The astronaut's left ear is also the bearing for its visor, and pets will bite it. Take the middle of the helmet as datum, X outward along the visor's axis, −Y forward, Z up.

The visor's pivot is 3.0 in diameter and ends at x = 27.1; a thicker step behind it ends at x = 23.6. The ear closes a hole of 24.2 in the helmet, whose two shells close round it at y = 0. Their inner face is a ball of 26.9 radius. Their wall runs in under the ear at three ledges with outer faces at x = 26: above and below, behind y = 0 and from 9.7 off the axis, and in front, from z = −3.6 to −0.6. A brow band leans forward by 16 degrees just above the ear; its front face, carried down, passes 1.9 in front of the axis. The visor is a ball of 25.0 radius with cheeks out to x = 23.4. Shut, it lies beside the ear in front of y = 0 and above z = −4, and it opens upward by 65 degrees. A liner in the rear shell, of 25.8 inner and 26.8 outer radius, is notched for the ear and a lug behind it.

It must stay put under 70 N outward and 70 N inward, and in warm water. We need 100,000 a year.

Since the two shells close round the ear, it can be trapped without a screw. Two lugs 2.4 thick reach behind the shells to 14.6 from the axis, 2.5 beyond the hole's edge. At that edge they offer together 61 mm² (22.4 round the edge by 2.72 along X), so a 70 N pull shears them at 1.15 MPa; their bending remains to be tested. Against a pinch, notches in the rim sit on the three ledges, so the force goes into the shells and not into the pivot.

The disc is 24 across with a face 2.0 thick. On its inside stands a socket of 3.2 bore, which gives the pivot 0.2 of play and ends 0.2 beyond its tip. A pad fills the corner under the brow band and keys the disc.

It is injection moulded in ABS, with the gate on the rear lug, where no one sees it.

CAD program (CadQuery, mm):

```python
"""Left ear disc."""

import math
import cadquery as cq

WALL = 2.2
DRAFT = 0.75
SLOPE = math.tan(math.radians(DRAFT))
GAP = 0.1  # between mouldings that nest
RUN = 0.3  # between mouldings that pass each other
RIB, ROOT_R = 1.3, 0.6  # thickness of ribs, radius of inside corners
HELMET_IN = 26.9
BROW_TILT = 16.0
BROW_FRONT = -1.9
EAR_R, EAR_X, EAR_WALL, EAR_CHAMFER = 12.0, 29.3, 2.0, 0.8
PAD_X = (24.5, 26.3)  # faces of the pad between ear disc and brow band
LUG_R, LUG_T = 14.6, 2.4  # two lugs behind the shells hold each ear disc against a pull
FRONT_LUG, REAR_LUG = (-11.5, -4.6), (-9.5, 1.0)  # their lower and upper edges; the rear one's are square to the brow band
LEDGE_R, LEDGE_X, FRONT_LEDGE = 9.7, 26.0, (-3.6, -0.6)  # three ledges under its rim hold it against a pinch
LINER_IN = 25.8
CHEEK_X = 23.4
SOCKET_D, SOCKET_X = 3.2, 23.9
FAR = 120.0  # beyond any piece
LINER_R = HELMET_IN - GAP


def brow_y(z):
    """Where the front face of the brow band lies at height z above the middle of the helmet."""
    return BROW_FRONT / math.cos(math.radians(BROW_TILT)) - z * math.tan(math.radians(BROW_TILT))


def brow_z(height, y):
    """The height at y of a line that runs square to the brow band, so far above the middle of the helmet."""
    return height / math.cos(math.radians(BROW_TILT)) + y * math.tan(math.radians(BROW_TILT))


def prism(corners, x0, x1):
    """A side outline of (y, z) corners, drawn along X."""
    return cq.Workplane("YZ", origin=(x0, 0, 0)).polyline(corners).close().extrude(x1 - x0)


def block(x0, x1, z0, z1, y0, y1):
    """A box between its low and high faces."""
    return cq.Workplane("XY").box(x1 - x0, y1 - y0, z1 - z0, centered=False).translate((x0, y0, z0))


def ear_ledges(play):
    """The rooms in the left ear's hole where the shells' wall runs on under the disc: at the top and bottom behind the seam, and at the front."""
    r, y0, y1 = LEDGE_R - play, -play, LUG_R
    top = [(y0, r), (y1, r), (y1, y1), (y0, y1)]
    bottom = [(y0, brow_z(-r, y0)), (y1, brow_z(-r, y1)), (y1, -y1), (y0, -y1)]
    low, high = FRONT_LEDGE[0] - play, FRONT_LEDGE[1] + play
    tip = LEDGE_R - 10 * play  # its notch goes right through the disc's wall
    front = [(-tip, low), (-y1, low), (-y1, high), (-tip, high)]
    return [prism(corners, EAR_R, LEDGE_X + play / 2) for corners in (top, bottom, front)]


def ear_pad(x0, x1):
    """Fills the corner between the ear disc and the end of the brow band, and keys the disc."""
    top, foot = EAR_R + GAP / 2, EAR_R - 2.2
    return prism([(-1, top), (brow_y(top), top), (brow_y(foot), foot), (-1, EAR_R - 1)], x0, x1)


lug_low = EAR_R - EAR_WALL + RUN
lug_section = (
    cq.Sketch()
    .circle(LINER_R)
    .circle(LINER_R - LUG_T, mode="s")
    .push([(FAR / 2, (lug_low + LUG_R) / 2)])
    .rect(FAR, LUG_R - lug_low, mode="i")
    .reset()
)
rear = block(0, FAR, *REAR_LUG, 0, FAR).rotate((0, 0, 0), (1, 0, 0), BROW_TILT)
front = block(0, FAR, *FRONT_LUG, -FAR, -1)
lugs = (
    cq.Workplane("XY")
    .placeSketch(lug_section)
    .revolve(360, (0, 0, 0), (1, 0, 0))
    .intersect(rear.union(front))
)

start, floor = CHEEK_X - WALL, EAR_X - EAR_WALL
lean = (EAR_X - start) * SLOPE
section = (
    cq.Sketch()
    .polygon([
        (start, EAR_R - EAR_WALL + lean),
        (floor, EAR_R - EAR_WALL),
        (floor, 0),
        (EAR_X, 0),
        (EAR_X, EAR_R - lean - EAR_CHAMFER),
        (EAR_X - EAR_CHAMFER, EAR_R - lean),
        (start, EAR_R),
        (start, EAR_R - EAR_WALL + lean),
    ])
    .vertices(cq.selectors.NearestToPointSelector((floor, EAR_R - EAR_WALL, 0)))
    .fillet(ROOT_R)
    .reset()
    .circle(LINER_IN, mode="s")
)
ear = cq.Workplane("XY").placeSketch(section).revolve(360, (0, 0, 0), (1, 0, 0))
for ledge in ear_ledges(GAP):
    ear = ear.cut(ledge)
ear = ear.cut(block(EAR_R, LEDGE_X + GAP / 2, EAR_R / 2, LEDGE_R, 0, LEDGE_R / 2))  # blunts the wall's end at the top notch
ear = ear.union(lugs).union(ear_pad(*PAD_X))

# socket for the visor's pivot
bore, mouth = SOCKET_D / 2, SOCKET_X
socket = (
    cq.Workplane("XY")
    .polyline([(floor, bore), (floor, bore + RIB + GAP), (mouth, bore + RIB), (mouth, bore + RUN), (mouth + RUN, bore)])
    .close()
    .revolve(360, (0, 0, 0), (1, 0, 0))
)
ear = (
    ear.union(socket)
    .edges("%CIRCLE")
    .filter(lambda e: abs(e.radius() - (bore + RIB + GAP)) < 1e-4 and abs(e.Center().x - floor) < 1e-3)
    .fillet(ROOT_R)
)

result = ear
```
